A pull rod inside each fork of a pallet truck lowers the load wheels. This head joins the rod to its lever and sets its length. From the head's pin axis:
- Pin: 25 mm, in two composite bushes of 28 mm outside diameter and 25 mm length, side by side.
- The lever's two cranks stand 56 mm apart, inside faces.
- The lever's hub, 70 mm in diameter, has its axis 61.3 mm away. The head swings past it through about 69°.
- Rod: an M30 × 1.5 stud whose end stands 70 mm behind the pin, with a lock nut bearing on the head at 115 mm.
- The stud must be able to go 10 mm further in for levelling.
- Load: 75 kN pull, repeated at every lift, and an occasional push of similar size.
- 1,000 a year.

The hub limits the nose. It leaves 61.3 − 35 = 26.3 mm, so I round the nose at 22.5 and keep about 4 mm clear. Around a 28 mm bore that leaves only 8.5 mm of wall on each side. Over a width of 50 mm the pull gives 75,000 / 850 = 88 MPa on average, and more at the bore's edge, at every lift. That is why I choose 42CrMo4 as sold, already heat-treated, over plain structural steel.

The 50 mm width takes both bushes and leaves 3 mm to each crank. With a height of 45 mm the blank is a piece of flat bar, sawn to length. Only the nose is milled round; then the eye is reamed and the end tapped.

The thread is 55 mm deep from the lock nut's face. The stud fills 45 of it, one and a half diameters, and the other 10 are for adjustment. Half a turn moves the rod by 0.75 mm. About 33 mm of solid steel remains between the drilled hole and the eye.

CAD program (FreeCAD, mm):

```python
"""Rod head. Half a turn on the stud sets the rod by 0.75 and so levels the fork."""

import math
import FreeCAD as App
import Part
from FreeCAD import Vector

PITCH = {3: 0.5, 4: 0.7, 5: 0.8, 6: 1, 8: 1.25, 10: 1.5, 12: 1.75, 30: 1.5}  # M30 is a fine thread
BUSH_D = 28
ROD_HEAD, ROD_THREAD = (115, 45, 50), 55  # the head's length behind its pin, height and width, and its thread's depth
ROD_D = 30


def tan(angle):
    return math.tan(math.radians(angle))


def tapped(part, at, along, d, depth):
    """In a part: a blind thread, with its core hole and the drill's point below it."""
    core, drilled = (d - PITCH[d]) / 2, depth + 3 * PITCH[d]
    thread = Part.makeCylinder(d / 2, depth, at, along)
    drill = Part.makeCylinder(core, drilled - depth, at + along * depth, along)
    point = Part.makeCone(core, 0, core * tan(31), at + along * drilled, along)
    return part.cut(thread.multiFuse([drill, point]).removeSplitter())


LEFT = Vector(1, 0, 0)


def eye_lug(length, radius, thick, hole):
    """A lug with a square foot at x = -length and its hole at the origin."""
    top, bottom = Vector(0, radius, 0), Vector(0, -radius, 0)
    foot = Part.makePolygon([top, Vector(-length, radius, 0), Vector(-length, -radius, 0), bottom])
    nose = Part.Arc(bottom, Vector(radius, 0, 0), top).toShape()
    lug = Part.Face(Part.Wire(foot.Edges + [nose])).extrude(Vector(0, 0, thick))
    return lug.cut(Part.makeCylinder(hole / 2, thick))


length, high, wide = ROD_HEAD
head = eye_lug(length, high / 2, wide, BUSH_D)
head = tapped(head, Vector(-length, 0, wide / 2), LEFT, ROD_D, ROD_THREAD)

result = head
Part.show(result)
```
